A surface for a computer mouse that hangs beside a laptop stand's top, on the left or the right. 100,000 a year.

- Datum: the top's side edge, on its underside; y outward, z upward, x along the edge.
- The top is 2.5 mm thick, with a straight edge.
- A steel strip 38 mm wide and 2 mm thick carries the platform. Its upper face is at z = 4.5, from the edge out to y = 114. Screws of 2.9 × 9.5 mm come up through it at x = ±11.5, y = 26 and 106, and stand 7.5 mm above it.
- The strip has 1 mm of slack at each side in its slot, so the platform must keep itself square to the edge.
- Usable surface: at least 120 × 120 mm.
- Load: 50 N at the middle; a resting hand of 20 N anywhere, corners included.
- It tilts with the laptop, 15° down toward the user as the stand is drawn, so the surface needs grip.

The strip holds only the middle, so a hand on a corner twists the plate. Thickness alone would be heavy and slow to mould. I use ABS with a 2.5 mm plate on a grid of triangular ribs, which resists twisting. The ribs are 1.3 mm thick at the foot and about 1.5 mm at the plate, thin enough to limit sink marks.

The platform is 156 × 148 mm, which leaves about 150 × 142 mm flat between its lips. The mould gives the top its texture, but that is too little grip: at 15° a mouse needs a friction coefficient of tan 15° = 0.27, and PTFE feet on hard ABS give about 0.1 to 0.2. With nothing to stop it, a mouse that is let go would slide off toward the user. So a rounded lip, 5 mm high and 2 mm thick, runs along both 148 mm sides, as either may be the lower one. The mouse still slides, but no further than the lip. Each lip is 128 mm long and ends about 9 mm short of the plate's ends, too little for a mouse to slip past.

Ribs run full depth near the strip and get shallower toward the free edges, where bending fades. Four 6 mm bosses stand at nodes of the grid, with 2.35 mm pilots 8.5 mm deep, 1 mm more than the screws need.

Two heels, 47 mm apart, reach to within 0.2 mm of the top's edge and keep the platform square. The inner side sweeps down to a neck 52 mm wide round the strip, and its upper edge is rounded to 4 mm.

CAD program (CadQuery, mm):

```python
"""Mouse platform."""

import math
import cadquery as cq

DRAFT, FINE_DRAFT = 1, 0.5  # the fine one on ribs, bosses and pilots
PLAY = 0.2
PIVOT_PLAY = 0.3
TRAY_T = 2.5
PAD_L, PAD_W, PAD_T, PAD_R, PAD_GAP, PAD_TOP = 156, 148, 2.5, 10, 6, 15
SKIRT_H, SKIRT_R, NECK_W, NECK_BLEND = 7.5, 4, 52, 16
PAD_LIP_H, PAD_LIP_T, PAD_LIP_R = 5, 2, 0.8
HEEL_X, HEEL_W = 23.5, 4
STRIP_W = 38
STRIP_T = 2
STRIP_OUT = 114
PAD_RIB_PITCH, PAD_RIB_T, PAD_RIB_FULL = 20, 1.3, 38
PAD_NODE = PAD_RIB_PITCH / math.sin(math.radians(60))
PAD_BOSS_D = 6
PAD_PILOT_D = 2.35
PAD_PILOT_L = 8.5
PAD_SCREWS = [(side * PAD_NODE / 2, PAD_GAP + row * PAD_RIB_PITCH) for side in (-1, 1) for row in (1, 5)]
PAD_SEAT = TRAY_T + STRIP_T


def platform_body():
    """The platform's outer form, down to z = 0, before it is hollowed."""
    plan = cq.Sketch().rect(PAD_L, PAD_W).vertices(">Y").fillet(PAD_R).reset()
    return (
        cq.Workplane("XY", origin=(0, PAD_GAP + PAD_W / 2, 0))
        .placeSketch(plan)
        .extrude(PAD_TOP, taper=3)
        .faces(">Z")
        .edges("<Y")
        .fillet(SKIRT_R)
    )


def flared_block(x, y, length, width, height):
    """A block centred on (x, y) that widens upward by the fine draft."""
    spread = 2 * height * math.tan(math.radians(FINE_DRAFT))
    return (
        cq.Workplane("XY", origin=(x, y, 0))
        .rect(length, width)
        .workplane(offset=height)
        .rect(length + spread, width + spread)
        .loft(ruled=True)
    )


def pad_ribs():
    """A framed grid of triangles, stiff against twisting, that runs out toward the free edges; the strip's screws stand at four nodes."""
    under, wide, deep, middle = PAD_TOP - PAD_T, 6 * PAD_NODE, 6 * PAD_RIB_PITCH, (0, PAD_GAP + 4 * PAD_RIB_PITCH)
    ribs = flared_block(*middle, wide + PAD_RIB_T, deep + PAD_RIB_T, under)
    for side in (-1, 1):  # ties to the neck
        ribs = ribs.union(
            flared_block(
                side * (PAD_NODE + PAD_RIB_T),
                PAD_GAP + PAD_RIB_T + PAD_RIB_PITCH / 2,
                PAD_RIB_T,
                PAD_RIB_PITCH,
                under,
            )
        )
    boss_top_r = PAD_BOSS_D / 2 + under * math.tan(math.radians(FINE_DRAFT))
    for x, y in PAD_SCREWS:
        boss = cq.Solid.makeCone(PAD_BOSS_D / 2, boss_top_r, under, cq.Vector(x, y, 0))
        ribs = ribs.union(cq.Workplane(obj=boss))

    cells = cq.Sketch().push([middle]).rect(wide - PAD_RIB_T, deep - PAD_RIB_T).reset()
    for angle in (0, 120, 240):
        turn = cq.Location((middle[0], middle[1], 0), (0, 0, 1), angle)
        rows = [turn * cq.Location((0, row * PAD_RIB_PITCH, 0)) for row in range(-4, 5)]
        cells = cells.push(rows).rect(2 * PAD_L, PAD_RIB_T, mode="s").reset()
    cells = cells.push(PAD_SCREWS).circle(PAD_BOSS_D / 2, mode="s").reset()
    ribs = ribs.cut(cq.Workplane("XY").placeSketch(cells).extrude(under, taper=FINE_DRAFT))

    # the strip's bed runs from node to node, so that no rib ends in a feather edge
    bed = (
        cq.Workplane("XY", origin=(0, (STRIP_OUT + 1) / 2, 0))
        .rect(2 * (PAD_NODE + PLAY), STRIP_OUT + 1)
        .extrude(PAD_SEAT, taper=DRAFT)
    )
    side_runout = (
        cq.Workplane("XZ")
        .polyline([(PAD_RIB_FULL, 0), (PAD_L / 2, 0), (PAD_L / 2, under - PAD_T)])
        .close()
        .extrude(-PAD_GAP - PAD_W)
        .mirror("YZ", union=True)
    )
    back_runout = (
        cq.Workplane("YZ")
        .polyline([(STRIP_OUT, 0), (PAD_GAP + PAD_W, 0), (PAD_GAP + PAD_W, under - PAD_T)])
        .close()
        .extrude(PAD_L, both=True)
    )
    return ribs.cut(bed).cut(side_runout).cut(back_runout)


under, edge = PAD_TOP - PAD_T, PAD_TOP - SKIRT_H
lean = under / math.tan(math.radians(87))
room = (
    cq.Workplane("YZ", origin=(0, PAD_GAP + PAD_T, 0))
    .polyline([(0, 0), (2 * PAD_W, 0), (2 * PAD_W - lean, under), (lean, under)])
    .close()
    .extrude(PAD_L, both=True)
    .edges("|X")
    .edges(">Z")
    .fillet(SKIRT_R - PAD_T)
)

# the skirt sweeps down to a neck in the middle
sweep = (
    cq.Workplane("XZ")
    .moveTo(NECK_W / 2, 0)
    .lineTo(PAD_L, 0)
    .lineTo(PAD_L, edge)
    .lineTo(NECK_W / 2 + NECK_BLEND, edge)
    .tangentArcPoint((NECK_W / 2, 0), relative=False)
    .close()
    .extrude(-PAD_W)
    .mirror("YZ", union=True)
)

# two heels butt on the edge of the stand's top, and keep the platform square
heels = (
    cq.Workplane("XY", origin=(0, PLAY + (PAD_GAP + 1) / 2, 0))
    .pushPoints([(-HEEL_X, 0), (HEEL_X, 0)])
    .rect(HEEL_W, PAD_GAP + 1)
    .extrude(TRAY_T, taper=DRAFT)
)

# a lip along each side, as either may be the lower one, stops a sliding mouse; it is rooted 1 mm deep in the plate
lips = (
    cq.Workplane("XY", origin=(0, PAD_GAP + PAD_W / 2, PAD_TOP - 1))
    .pushPoints([(PAD_L / 2 - PAD_LIP_T, 0)])
    .rect(PAD_LIP_T, PAD_W - 2 * PAD_R)
    .extrude(PAD_LIP_H + 1, taper=DRAFT)
    .edges("not(<Z)")
    .fillet(PAD_LIP_R)
    .mirror("YZ", union=True)
)

strip = (
    cq.Workplane("XY", origin=(0, PAD_GAP, 0))
    .rect(STRIP_W + 2 * PIVOT_PLAY, 2 * PAD_GAP)
    .extrude(PAD_SEAT, taper=DRAFT)
)

pilots = (
    cq.Workplane("XY", origin=(0, 0, PAD_SEAT))
    .pushPoints(PAD_SCREWS)
    .circle(PAD_PILOT_D / 2)
    .extrude(PAD_PILOT_L, taper=FINE_DRAFT)
)

result = (
    platform_body()
    .cut(room)
    .cut(sweep)
    .union(pad_ribs())
    .union(heels)
    .union(lips)
    .cut(strip)
    .cut(pilots)
)
```
